Two wheels steady a swinging arm against its round pillar, and this piece holds them. Datum: the pillar's axis, and the level on which the wheels' studs seat. We need 200 a year.

- Pillar: 200 mm across, painted; nothing but the wheels may touch it.
- Studs: 20 mm shanks with 30 mm collars above and M16 nuts below, at x = 124.9 and y = ±51.5 mm. They are turned to adjust the wheels.
- Wheels: their middle runs 25.5 mm above the datum. Each pushes back with 5 kN, at 22° to x.
- Arm: a steel tube, 90 mm square with 4 mm wall, stands upright at x = 225. Its open foot comes down to this piece, can be notched to suit, and must end up closed.
- Damp and grit.

The wheels stand above their support, so they bend it as well as push it. Together they push with 2 × 5 × cos 22° = 9.3 kN, 33 mm above the plate's middle, which makes 0.31 kN m. At the tube's face the plate is 80 mm wide. With the push itself added, 15 mm thickness gives 110 MPa; 10 mm would reach 224, too close to the yield of S235.

Laser cutting is accurate enough for the outline, because the stud holes are drilled and reamed after welding. Lobes of 30 mm radius surround the holes. The inner edge follows the pillar at 3 mm distance.

An 80 mm square tongue fills the tube's foot with 1 mm play on each side. Welded all round, it closes the tube, so a 5 mm hole in it lets out the welding gas.

CAD program (build123d, mm):

```python
"""Roller yoke, from its underside; the studs seat on its top, at z = 15."""

import math
from build123d import *

VENT = 5
PILLAR_D = 200
CHORD = (90, 4)
UPRIGHT_X = 225
YOKE_T = 15
TONGUE_PLAY = 1
ROLLER_D = 70
ROLLER_SPREAD = 22
STUD_THROW = 1  # a wheel's journal lies off its stud's shank: turned until the wheel just touches, with no payload on the arm
STUD_SHANK = 20
YOKE_GAP, YOKE_LOBE = 3, 30
ROLLER_R = (PILLAR_D + ROLLER_D) / 2 + 0.1  # on the paint
ROLLERS = [(ROLLER_R * math.cos(math.radians(a)), ROLLER_R * math.sin(math.radians(a))) for a in (-ROLLER_SPREAD, ROLLER_SPREAD)]
STUD_TURNS = (-90 - ROLLER_SPREAD, 90 + ROLLER_SPREAD)  # in the middle of their throw
STUD_HOLES = [(x + STUD_THROW * math.cos(math.radians(a)), y + STUD_THROW * math.sin(math.radians(a))) for (x, y), a in zip(ROLLERS, STUD_TURNS)]


def tangent_point(point, centre, r, side):
    """Where a line from the point touches the circle; side is 1 or -1."""
    way = math.atan2(point[1] - centre[1], point[0] - centre[0]) + side * math.acos(r / math.dist(point, centre))
    return (centre[0] + r * math.cos(way), centre[1] + r * math.sin(way))


side, wall = CHORD
root, half = UPRIGHT_X - side / 2, side / 2 - wall - TONGUE_PLAY
near, far = STUD_HOLES
with BuildPart() as yoke:
    with BuildSketch():
        with Locations(near, far):
            Circle(YOKE_LOBE)
        flank = [tangent_point((0, 0), near, YOKE_LOBE, 1), near, tangent_point((root, -half), near, YOKE_LOBE, -1), (root, -half), (UPRIGHT_X, -half)]
        Polygon((0, 0), *flank, *[(x, -y) for x, y in reversed(flank)], align=None)
        with Locations((UPRIGHT_X, 0)):
            RectangleRounded(2 * half, 2 * half, wall)
            Circle(VENT / 2, mode=Mode.SUBTRACT)
        Circle(PILLAR_D / 2 + YOKE_GAP, mode=Mode.SUBTRACT)
        with Locations(near, far):
            Circle(STUD_SHANK / 2, mode=Mode.SUBTRACT)
    extrude(amount=YOKE_T)

result = yoke.part
```
